Hold the front of a two-part plastic pod to the gear inside it. Heights z are from the rig's tilt axis, x from the centre plane, y aft from the rotor shaft.

You fasten to the front face of an aluminium case at y = −86. It has four M6 threads at x = ±50, z = 605 and 645.

At this station the pod is about 220 wide inside, with its roof at about z = 865 and well-rounded corners. Its screws, M5, arrive square to the skin: on each flank at z = 662, 725, 788 and 845, and on the roof at x = ±60.

An actuator leans back through your plane. Keep clear x = −20 to 60 from z = 690 to 835, and the loop of its cable out to x = 84. Above that, its rod and a swinging lug need x = ±30 right through the roof.

Wind suction pulls each flank with about 100 N. One is required.

The actuator takes the middle, so what remains is a U: a crossbar on the case and two limbs up the flanks. I mill it from 10 mm 6061 plate, thick enough for M5 threads in its edge.

The crossbar runs from z = 590 to 660 and carries the four 6.6 holes. The opening above it is 168 wide, which passes the cable's loop, and has 15 mm corners. At the top it narrows to 96 and stays open through the roof for the rod and lug. The limbs turn inwards there, so each has metal under its roof screw. The opening's corners at x = ±62, z = 840 have a radius of 5, since no end mill can cut them sharp.

Each limb is about 25 wide at mid-height, enough for threads about 11 deep from the outside. The outer edge follows the pod with 0.3 of play at the front face. The edge is cut square and the pod widens aft, so at the back face the gap is about 1.2 on the flanks and 1.9 at the roof. The skin therefore meets the front corner of the edge first; tighten the screws only until it rests there, or they force it out of shape. Screws as slack as that would shake loose beside the rotor, so they must be of the kind with a nylon patch on the thread, which holds them without being tight. At 100 N a side the limbs are lightly loaded.

The part in CadQuery (millimetres):

```python
"""Pod frame."""

import math
import cadquery as cq

CASE_FRONT = -86
POD_ROWS = [(-215, 596, 748, 20, 3), (-211, 570, 785, 46, 4), (-201, 555, 808, 67, 5), (-177, 547, 836, 90, 5.5), (-135, 544, 857, 107, 6),
            (-75, 542, 870, 115, 6), (20, 541, 872, 115, 6), (200, 539, 870, 112, 5.5), (350, 538, 862, 106, 5), (500, 537, 847, 97, 4.5),
            (650, 537, 826, 85, 4), (760, 541, 801, 70, 3.5), (830, 556, 771, 52, 3), (865, 590, 735, 30, 2.6), (876, 630, 700, 10, 2)]
POD_WALL, POD_DRAFT = 3.15, 3
FRAME_T = 10
KEEL_PLAY = 0.3
FRAME_Y = CASE_FRONT - FRAME_T / 2
ROOF_SCREW_X = 60
SHOULDER_SCREW_Z = 845
SIDE_SCREWS_Z = (662, 725, 788)
FRAME_SCREWS = [(x, z) for x in (-50, 50) for z in (605, 645)]
METRIC = {3: (0.5, 3.4, 5.5, 2.5, 5.5), 4: (0.7, 4.5, 7, 3, 7), 5: (0.8, 5.5, 8.5, 4, 8), 6: (1, 6.6, 10, 5, 10), 8: (1.25, 9, 13, 6, 13),
          10: (1.5, 11, 16, 8, 16), 12: (1.75, 13.5, 18, 10, 18), 14: (2, 15.5, 21, 12, 21), 16: (2, 17.5, 24, 14, 24)}
X, Y, Z = cq.Vector(1, 0, 0), cq.Vector(0, 1, 0), cq.Vector(0, 0, 1)


def tapped(point, outward, d, depth):
    pitch = METRIC[d][0]
    thread = cq.Solid.makeCylinder(d / 2, depth, point, -outward)
    core = cq.Solid.makeCylinder((d - pitch) / 2, depth + 3 * pitch, point, -outward)
    return cq.Workplane(obj=thread).union(cq.Workplane(obj=core))


def pod_curve(y, bottom, top, half, power, lean, thin):
    """The right half of a full oval that leans in from the seam for draft, drawn in by so much at bottom, top and side."""
    middle, high = (bottom + top) / 2, (top - bottom) / 2
    lean = min(lean * half, 0.6 * high)
    turns = [k * math.pi / 400 for k in range(401)]
    rise = [abs(math.sin(t)) ** (2 / power) if 0 < k < 400 else 0 for k, t in enumerate(turns)]
    fine = [cq.Vector(half * r, y, middle + (high - lean * r) * math.copysign(abs(math.cos(t)) ** (2 / power), math.cos(t))) for t, r in zip(turns, rise)]
    run = [0]
    for a, b in zip(fine, fine[1:]):
        run.append(run[-1] + (b - a).Length)
    points = [fine[0] - Z * thin[1]]
    for k in range(1, 16):
        i = sum(r <= run[-1] * k / 16 for r in run) - 1
        ahead = (fine[i + 1] - fine[i]).normalized()
        inward = Y.cross(ahead)
        points.append(fine[i] + ahead * (run[-1] * k / 16 - run[i]) + inward * (thin[2] * inward.x ** 2 + thin[inward.z < 0] * inward.z ** 2))
    ways = [cq.Vector(side * half, 0, -lean).normalized() * (run[-1] / 16) for side in (1, -1)]
    return cq.Edge.makeSpline([*points, fine[-1] + Z * thin[0]], tangents=ways, parameters=list(range(17)), scale=False)


def even_rows(rows, count=48):
    """Rows at even steps, on curves that pass through the given ones and never overshoot them."""
    steps = [math.hypot(b[0] - a[0], 2 * max(abs(v - u) for u, v in zip(a[1:4], b[1:4]))) for a, b in zip(rows, rows[1:])]
    rates = [[(v - u) / h for u, v in zip(a, b)] for a, b, h in zip(rows, rows[1:], steps)]
    slopes = [rates[0], *([2 * p * q / (p + q) if p * q > 0 else 0 for p, q in zip(a, b)] for a, b in zip(rates, rates[1:])), rates[-1]]
    found = []
    for i in range(count):
        s, k = i * sum(steps) / (count - 1), 0
        while k < len(steps) - 1 and s > steps[k]:
            s, k = s - steps[k], k + 1
        t, h = s / steps[k], steps[k]
        found.append([(1 + 2 * t) * (1 - t) ** 2 * a + t * (1 - t) ** 2 * h * p + t * t * (3 - 2 * t) * b + t * t * (t - 1) * h * q
                      for a, b, p, q in zip(rows[k], rows[k + 1], slopes[k], slopes[k + 1])])
    return found


def pod_curves(wall):
    rows, curves = even_rows(POD_ROWS), []
    for k, (y, bottom, top, half, power) in enumerate(rows):
        a, b = rows[max(k - 1, 0)], rows[min(k + 1, len(rows) - 1)]
        slopes = [abs(b[i] - a[i]) / (b[0] - a[0]) for i in (1, 2, 3)]
        along = wall if k in (0, len(rows) - 1) else wall * slopes[2] / math.hypot(1, slopes[2])
        thin = [max(wall * math.hypot(1, s) - along * s, 0) for s in slopes]
        lean = math.tan(math.radians(POD_DRAFT)) * min(math.hypot(1, max(slopes[:2])), 4)
        curves.append(pod_curve(y + math.copysign(along, -y), bottom, top, half, power, lean, thin))
    return curves


def pod_body(wall):
    """The pod's outer body, or the room that lies one wall inside it."""
    return cq.Solid.makeLoft([cq.Wire.assembleEdges([curve, curve.mirror("YZ")]) for curve in pod_curves(wall)])


def on_pod(pod, start, way):
    """The place on the outside of the pod that a ray from within meets, and the way outward there."""
    start = cq.Vector(*start)
    ray = cq.Edge.makeLine(start, start + way * 1000).intersect(pod)
    point = max((cq.Vector(*v.toTuple()) for v in ray.Vertices()), key=lambda p: p.dot(way))
    spot = cq.Vertex.makeVertex(*point.toTuple())
    skin = min(pod.Faces(), key=lambda face: face.distance(spot))
    normal = skin.normalAt(point)
    return point, normal * math.copysign(1, normal.dot(way))


def frame_screws():
    """Screws into the right and left top of the front frame, and those that hold each half of the pod against suction."""
    pod = pod_body(0)
    places = [on_pod(pod, (x, FRAME_Y - 1.5, 700), Z) for x in (ROOF_SCREW_X, -ROOF_SCREW_X)]
    for side in (1, -1):
        places += [on_pod(pod, (side, FRAME_Y, z), X * side) for z in SIDE_SCREWS_Z]
        places.append(on_pod(pod, (side, FRAME_Y - 1.5, SHOULDER_SCREW_Z), X * side))
    return places


def pod_room(y):
    """Points (x, z) around the room inside the pod at y, a little short of the wall."""
    cut = pod_body(POD_WALL).intersect(cq.Face.makePlane(4000, 4000, (0, y, 0), (0, -1, 0))).Faces()[0].outerWire()
    points = cut.positions([k / 320 for k in range(320)])
    middle = sum(points, cq.Vector()) * (1 / len(points))
    inward = [(b - a).normalized().cross(Y) for a, b in zip(points[-1:] + points, points[1:] + points[:1])]
    moved = [p + n * math.copysign(KEEL_PLAY, n.dot(middle - p)) for p, n in zip(points, inward)]
    return [(p.x, p.z) for p in moved]


front_y = CASE_FRONT - FRAME_T
front = cq.Workplane("XZ", origin=(0, front_y, 0))

bay = (
    front.polyline([(-84, 660), (84, 660), (84, 812), (62, 840), (48, 840), (48, 890), (-48, 890), (-48, 840), (-62, 840), (-84, 812)])
    .close()
    .extrude(-FRAME_T)
)
bay = bay.edges("|Y").filter(lambda e: abs(e.Center().x) > 80).fillet(15)
bay = bay.edges("|Y").filter(lambda e: 60 < abs(e.Center().x) < 70).fillet(5)  # for the end mill

blank = front.moveTo(0, 735).rect(260, 290).extrude(-FRAME_T)
bolts = front.pushPoints(FRAME_SCREWS).circle(METRIC[6][1] / 2).extrude(-FRAME_T)

frame = (
    front.spline(pod_room(front_y), periodic=True, makeWire=True)
    .extrude(-FRAME_T)
    .intersect(blank)
    .cut(bay)
    .cut(bolts)
)
for point, outward in frame_screws():
    frame = frame.cut(tapped(point - outward * (POD_WALL - 1.5), outward, 5, 13))

result = frame
```
